A drive wheel needs a hub that joins its tyre to a planetary reducer sitting inside the wheel. Datum is the middle of the tyre on the axle; positive runs toward the motor.

The polyurethane tyre, 300 × 120 mm, is cast on a rim of 250 mm diameter. The reducer's output flange has its face at -20 mm, a spigot of 56 mm that stands out 8 mm, and eight M12 threads, 24 mm deep, on a 106 mm circle. The reducer's housing behind it is 146 mm in diameter. On the other side a fixed stub carries a ball bearing, 35 × 80 × 21 mm, from -57 to -36 mm. The yoke's cheeks stand at ±72 mm and have bores of 150 mm. The stub goes in last and fills the bore on the bearing's side up to -82 mm, so screw heads may turn inside it.

The wheel carries 18 kN and transmits 620 N·m at peak. Assembly is from the bearing's side. Make 60 a year.

The load comes in at the rim and leaves on both sides, through the reducer and through the bearing. A web from -60 to -20 mm, 40 mm thick, joins all three. M12 × 60 screws pass it and engage by 20 mm.

The wheel's load stays put while the bearing's outer ring turns under it, so a loose ring would creep. Its seat is therefore tight, 80 N6, with a shoulder at -36 mm. Behind the shoulder a 56 mm bore takes the reducer's spigot.

Toward the motor the rim is bored to 214 mm. That leaves 34 mm all round the housing and 18 mm of steel under the tyre. The rim is as wide as the tyre, so the polyurethane is backed right to its edges.

I turn it from C45 bar; the eight holes are drilled in a jig.

The part in OpenSCAD (millimetres):

```openscad
// Wheel hub. The bearing's outer ring turns under the load, so its seat is 80 N6, with a shoulder, and the bearing has C3 play.

$fn = 240;
eps = 0.01;

WHEEL_W = 120;
RIM_D = 250;
RIM_BORE = 214;
WEB_T = 40;
WHEEL_PCD = 106;
WHEEL_SPIGOT = 56;
WHEEL_BEARING = [35, 80, 21];  // bore, outside diameter, width
CLEAR_12 = 13.5;               // clearance hole for M12
WHEEL_HOLES = 8;

HUB_FACE = WEB_T - WHEEL_W / 2;
BEARING_Z = -57;

half = WHEEL_W / 2;
rim = RIM_D / 2;
seat = WHEEL_BEARING[1] / 2 - 0.015;
shoulder = BEARING_Z + WHEEL_BEARING[2];
chamfer = 1;
web_r = 3;  // fillet between web and rim

// Points of an arc about c, from angle a0 to a1.
function arc(c, r, a0, a1, steps = 24) =
    [for (k = [0:steps]) let (a = a0 + (a1 - a0) * k / steps) c + r * [cos(a), sin(a)]];

// Half section (radius, height) to revolve about z.
module half_section() {
    polygon(concat(
        [
            [seat + chamfer, -half],
            [rim - chamfer, -half],
            [rim, chamfer - half],
            [rim, half - chamfer],
            [rim - chamfer, half],
            [RIM_BORE / 2, half]
        ],
        arc([RIM_BORE / 2 - web_r, HUB_FACE + web_r], web_r, 0, -90),
        [
            [WHEEL_SPIGOT / 2, HUB_FACE],
            [WHEEL_SPIGOT / 2, shoulder],
            [seat, shoulder],
            [seat, chamfer - half]
        ]
    ));
}

difference() {
    rotate_extrude() half_section();

    for (k = [0:WHEEL_HOLES - 1])
        rotate([0, 0, k * 360 / WHEEL_HOLES])
            translate([WHEEL_PCD / 2, 0, -half - eps])
                cylinder(d = CLEAR_12, h = WEB_T + 2 * eps);
}
```
